We need the core of a micro servo, 200,000 a year, for damp air. Datum: lower joint z = 0, gear-pin axis x = y = 0.

- Cover below, top case above z = 13: both 13 x 28, R1.2, 1 mm walls. The top has end grooves 6.64 x 0.69, 1.2 deep, at y = ±13.33. Screws of 1.4 pass at (±5.1, ±12.6).
- Board, 10.5 wide: hold down its top face, z = -3.5, near +y.
- Motor: 12 round, 10 over flats, axis y = -6.6, front z = 11.5, boss 4 x 0.7.
- Potentiometer: 8.6 x 8 x 3.6, y = 7, top z = 10.5, 4 mm bush to 12.2. Its ear, z = 6.9 to 7.7, takes a 1.4 x 4 screw at (2.2, 1.2).
- Gear pin: 1.2, foot z = 10.7, side load 18 N.
- Gears, 11.5 across: one rests at z = 12.4 on the pin, one at 13.35 above the potentiometer.
- Lead grommet: opening 5.8 x 3, R0.8, centred on z = 0 at +y.

One piece should set the motor, pin and potentiometer axes, because the gear centres depend on them. I mould it in PA6, cored from both ends, with a deck between the motor side and the gears.

The motor's boss sits in a bore with 0.02 mm of play, and ribs and a cradle wall hold the can. The pin presses into a 1.16 mm hole, 1.7 deep. The notch in the motor's pocket opens the side of this hole up to z = 11.5, so toward the motor only the 0.6 mm from there to the upper chamfer bears: 18 / (1.2 x 0.6) = 25 MPa. Moist PA6 yields at about 40 MPa, so the seat holds.

The potentiometer's ear is screwed to a boss. A hook 3 mm wide holds its far side, and a window in the deck lets the mould form the catch. Four ribs grip its sides.

Gears of 11.5 mm don't fit between 1 mm walls, so the rim is hollowed to a radius of 5.95. That leaves 0.41 mm at the thinnest place, over a height of 0.8. A raised arc round the bush takes a push on the upper gear.

Two tongues enter the top case. Two stubs and two legs locate the cover, and the legs hold down the board.

The model, in CadQuery:

```python
"""Middle case. Motor and potentiometer housing with the gear deck; z = 0 is its lower rim."""

import cadquery as cq
from math import cos, radians, sin, sqrt, tan

CASE_W = 13
CASE_L = 28
CORNER_R, WALL, DRAFT = 1.2, 1, 0.6
SLOPE = tan(radians(DRAFT))
FIT, SNUG = 0.05, 0.02  # between the shells, and round what sets a centre distance
SEAM_Z = 6.5
JOINT_Z = 19.5
INSIDE_R = 0.3
LEAD_IN, FLARE = 0.3, 0.2  # length of a lead-in, and its width a side
TONGUE_W, TONGUE_T, LIP_H = 6.6, 0.65, 1
DECK_Z, RELIEF_R = 18.7, 5.95  # the deck is sunk below the joint, and the side walls are hollowed beside the wheels
SCREW_INSET = 1.4
SCREW_HOLE_D = 1.55
SCREW_PILOT_D = 1.1
POST_R = 1.4
SCREW_X, SCREW_Y = CASE_W / 2 - SCREW_INSET, CASE_L / 2 - SCREW_INSET
CORNERS = [(-1, -1), (1, 1), (1, -1), (-1, 1)]
SCREWS = [(i * SCREW_X, j * SCREW_Y) for i, j in CORNERS]
MODULE_1, PINION_1, WHEEL_1, FACE_1 = 0.3, 7, 37, 0.7
MODULE_4, PINION_4, WHEEL_4 = 0.5, 7, 21
THRUST_H = 0.2
WHEEL_GAP = 0.25
SHOE_D, SHOE_ANGLE = 5.6, 230  # thrust boss under the second gear, open toward the first
PIN_Y = 0
OUTPUT_Y = PIN_Y + MODULE_4 * (PINION_4 + WHEEL_4) / 2
MOTOR_Y = PIN_Y - MODULE_1 * (PINION_1 + WHEEL_1) / 2
GEAR_1_Z = DECK_Z + THRUST_H
GEAR_2_Z = GEAR_1_Z + FACE_1 + WHEEL_GAP
PIN_D = 1.2
PIN_SEAT = 1.7
PIN_PRESS = 0.04
HUB_D = 2.6
MOTOR_D, MOTOR_W, MOTOR_L, MOTOR_Z = 12, 10, 15, 18
MOTOR_BOSS_D = 4
RIB_T, RIB_PITCH, CRADLE_T, CRADLE_NOTCH_W, CRADLE_NOTCH = 0.8, 4, 1.4, 1.8, 0.3
POT_W = 8.6
POT_L = 8
POT_H = 3.6
POT_Z = 17
POT_BOSS_D = 4
POT_EAR_T = 0.8
POT_SCREW_L = 4
POT_SCREW_AT = (2.2, 1.2)
POT_RIB_PITCH, POT_RIB_GRIP = 5.4, 0.03
HOOK_W, HOOK_T, HOOK_BARB, HOOK_NOSE, HOOK_WINDOW, HOOK_WINDOW_W = 3, 0.8, 0.4, 1.2, 1, 3.4
HOOK_TAKE_UP = 0.15  # the catch slopes, so that it latches on a taller body too
POT_BACK_Z = POT_Z - POT_H
BOARD_TOP = MOTOR_Z - MOTOR_L
LEG_W = 0.75
LEG_L = 3
NOTCH_W, NOTCH_H, NOTCH_R = 5.8, 3, 0.8


def polar(r, angle):
    return r * cos(radians(angle)), r * sin(radians(angle))


def level(z):
    return cq.Workplane("XY", origin=(0, 0, z))


def drafted(width, length, height, z=0):
    """A block raised from the level z (sunk, if height is negative), narrowing by the draft."""
    inset = abs(height) * SLOPE
    return (
        level(z)
        .rect(width, length)
        .workplane(offset=height)
        .rect(width - 2 * inset, length - 2 * inset)
        .loft(ruled=True)
    )


def cylinder(d, height):
    return cq.Workplane("XY").circle(d / 2).extrude(height)


def cone(d0, d1, height, z=0):
    return cq.Workplane(obj=cq.Solid.makeCone(d0 / 2, d1 / 2, height, cq.Vector(0, 0, z)))


def lead_in(d, upward=True):
    """The mouth of a bore that runs up (or down) from z = 0."""
    if upward:
        return cone(d + 2 * FLARE, d, LEAD_IN)
    return cone(d, d + 2 * FLARE, LEAD_IN, -LEAD_IN)


def room_outline(plane, inset=0):
    """The inside of a shell at its rim, between the four screw posts."""
    x, y = CASE_W / 2 - WALL - inset, CASE_L / 2 - WALL - inset
    r = POST_R + inset
    post_x, post_y = SCREW_X - r, SCREW_Y - r
    mid_x, mid_y = SCREW_X - r / sqrt(2), SCREW_Y - r / sqrt(2)
    return (
        plane.moveTo(x, -post_y)
        .lineTo(x, post_y)
        .lineTo(SCREW_X, post_y)
        .threePointArc((mid_x, mid_y), (post_x, SCREW_Y))
        .lineTo(post_x, y)
        .lineTo(-post_x, y)
        .lineTo(-post_x, SCREW_Y)
        .threePointArc((-mid_x, mid_y), (-SCREW_X, post_y))
        .lineTo(-x, post_y)
        .lineTo(-x, -post_y)
        .lineTo(-SCREW_X, -post_y)
        .threePointArc((-mid_x, -mid_y), (-post_x, -SCREW_Y))
        .lineTo(-post_x, -y)
        .lineTo(post_x, -y)
        .lineTo(post_x, -SCREW_Y)
        .threePointArc((mid_x, -mid_y), (SCREW_X, -post_y))
        .close()
    )


rim, deck, under, seat = JOINT_Z - SEAM_Z, DECK_Z - SEAM_Z, POT_Z - SEAM_Z, MOTOR_Z - SEAM_Z
catch, ear = POT_BACK_Z - SEAM_Z, POT_BACK_Z + POT_EAR_T - SEAM_Z
inside_x = CASE_W / 2 - WALL

room = (
    room_outline(room_outline(level(0)).workplane(offset=under), under * SLOPE)
    .loft(ruled=True)
    .faces(">Z")
    .edges()
    .fillet(0.8 * INSIDE_R)
)
case = (
    cq.Workplane("XY")
    .placeSketch(cq.Sketch().rect(CASE_W, CASE_L).vertices().fillet(CORNER_R))
    .extrude(rim, taper=DRAFT)
    .cut(room)
)

# well for the first gear, and the tongues that locate the top case
case = case.cut(room_outline(level(rim)).extrude(deck - rim))
for y in (PIN_Y, OUTPUT_Y):
    case = case.cut(cylinder(2 * RELIEF_R, rim - deck).translate((0, y, deck)))
tongue_y = (CASE_L - 2 * WALL + TONGUE_T) / 2
tongues = (
    level(rim)
    .pushPoints([(0, -tongue_y), (0, tongue_y)])
    .rect(TONGUE_W, TONGUE_T)
    .extrude(LIP_H)
    .faces(">Z")
    .edges()
    .filter(lambda edge: abs(edge.Center().y) > CASE_L / 2 - WALL + FIT)
    .chamfer(LEAD_IN)
)
case = case.union(tongues)

# two stubs and two legs locate the bottom cover; the legs hold the board down
for end, length, height, outer in ((-1, LEG_W, LIP_H, "<Y"), (1, LEG_L, SEAM_Z - BOARD_TOP, ">Y")):
    leg_y = end * (SCREW_Y - POST_R - FIT - length / 2)
    root_block = drafted(LEG_W + 0.5, length + 0.45, -under, under).translate(
        (inside_x - LEG_W / 2 + 0.1, leg_y + end * 0.15, 0)
    )
    leg = (
        drafted(LEG_W, length, -height)
        .faces("<Z")
        .edges(">X or " + outer)
        .chamfer(LEAD_IN)
        .translate((inside_x - FIT - LEG_W / 2, leg_y, 0))
    )
    for block in (root_block, leg):
        case = case.union(block).union(block.mirror("YZ"))

# cradle wall and ribs round the motor, and the bosses of the gear pin and the potentiometer's screw
rib_x = (MOTOR_W + WALL / 2) / 2
cradle = (
    level(under)
    .moveTo(0, MOTOR_Y + MOTOR_D / 2 + CRADLE_NOTCH)
    .rect(CASE_W - WALL, CRADLE_T)
    .extrude(ear - under)
    .pushPoints([(i * rib_x, MOTOR_Y + j * RIB_PITCH / 2) for i, j in CORNERS])
    .rect(WALL, RIB_T)
    .extrude(ear - under)
    .moveTo(0, PIN_Y)
    .circle(HUB_D / 2)
    .extrude(ear - under)
    .moveTo(*POT_SCREW_AT)
    .circle(POST_R + 0.1)
    .extrude(ear - under)
)
case = case.union(cradle)

# the motor's pocket is notched where the gear pin passes close to the can
play = SNUG + seat * SLOPE
pocket_h = seat + LIP_H
can_d = MOTOR_D + 2 * play
notch_l = MOTOR_D / 2 + CRADLE_NOTCH + seat * SLOPE
pocket = (
    cone(can_d, can_d - 2 * pocket_h * SLOPE, pocket_h, -LIP_H)
    .intersect(drafted(MOTOR_W + 2 * play, 2 * MOTOR_D, pocket_h, -LIP_H))
    .union(drafted(CRADLE_NOTCH_W, notch_l, pocket_h, -LIP_H).translate((0, notch_l / 2, 0)))
)
case = case.cut(pocket.translate((0, MOTOR_Y, 0)))

# ribs that grip the potentiometer, and its hook under a window
grip = drafted(2 * WALL, RIB_T, -0.8 * POT_H, under).faces("<Z").edges("|Y").chamfer(LEAD_IN)
grip_x = POT_W / 2 + WALL - POT_RIB_GRIP
for i, j in CORNERS:
    case = case.union(grip.translate((i * grip_x, OUTPUT_Y + j * POT_RIB_PITCH / 2, 0)))
hook_y = OUTPUT_Y + POT_L / 2
barb, root, tip = hook_y - HOOK_BARB, hook_y + FIT, catch - HOOK_NOSE
hook = (
    cq.Workplane("YZ")
    .polyline(
        [
            (root, under),
            (hook_y, catch),
            (barb, catch - HOOK_TAKE_UP),
            (barb, catch - 0.4),
            (root, tip),
            (hook_y + HOOK_T, tip),
            (root + HOOK_T, under),
        ]
    )
    .close()
    .extrude(HOOK_W, both=True)
    .intersect(drafted(HOOK_W, CASE_L, tip - under, under))
)
window = (
    level(under)
    .moveTo(0, root - HOOK_WINDOW / 2)
    .rect(HOOK_WINDOW_W, HOOK_WINDOW)
    .extrude(deck - under)
)
case = case.union(hook).cut(window)

# seats in the deck; the shoe takes a hard push on the arm past the potentiometer
start, end = 90 - SHOE_ANGLE / 2, 90 + SHOE_ANGLE / 2
shoe = (
    cq.Workplane("XY", origin=(0, OUTPUT_Y, deck))
    .moveTo(*polar(POT_BOSS_D / 2, start))
    .threePointArc(polar(POT_BOSS_D / 2, 90), polar(POT_BOSS_D / 2, end))
    .lineTo(*polar(SHOE_D / 2, end))
    .threePointArc(polar(SHOE_D / 2, 90), polar(SHOE_D / 2, start))
    .close()
    .extrude(GEAR_2_Z - DECK_Z)
)
case = case.union(shoe)
pin_at = (0, PIN_Y, deck + THRUST_H)
case = (
    case.union(cylinder(HUB_D, -THRUST_H).translate(pin_at))
    .cut(cylinder(PIN_D - PIN_PRESS, -PIN_SEAT).translate(pin_at))
    .cut(lead_in(PIN_D - PIN_PRESS, upward=False).translate(pin_at))
)
for y, d, z in ((MOTOR_Y, MOTOR_BOSS_D + SNUG, seat), (OUTPUT_Y, POT_BOSS_D, under)):
    case = case.cut(cylinder(d, deck - z).translate((0, y, z))).cut(lead_in(d).translate((0, y, z)))
pilot_at = (*POT_SCREW_AT, ear)
case = case.cut(cylinder(SCREW_PILOT_D, POT_SCREW_L - POT_EAR_T + 0.55).translate(pilot_at)).cut(
    lead_in(SCREW_PILOT_D).translate(pilot_at)
)
mouth = SCREW_HOLE_D + 2 * rim * SLOPE
for x, y in SCREWS:
    case = case.cut(cone(mouth, SCREW_HOLE_D, rim).translate((x, y, 0))).cut(
        lead_in(mouth - FLARE).translate((x, y, 0))
    )
notch = (
    cq.Workplane("XZ", origin=(0, CASE_L / 2, 0))
    .rect(NOTCH_W, NOTCH_H)
    .extrude(2 * WALL)
    .edges("|Y")
    .fillet(NOTCH_R)
)
case = case.cut(notch)

result = case
```
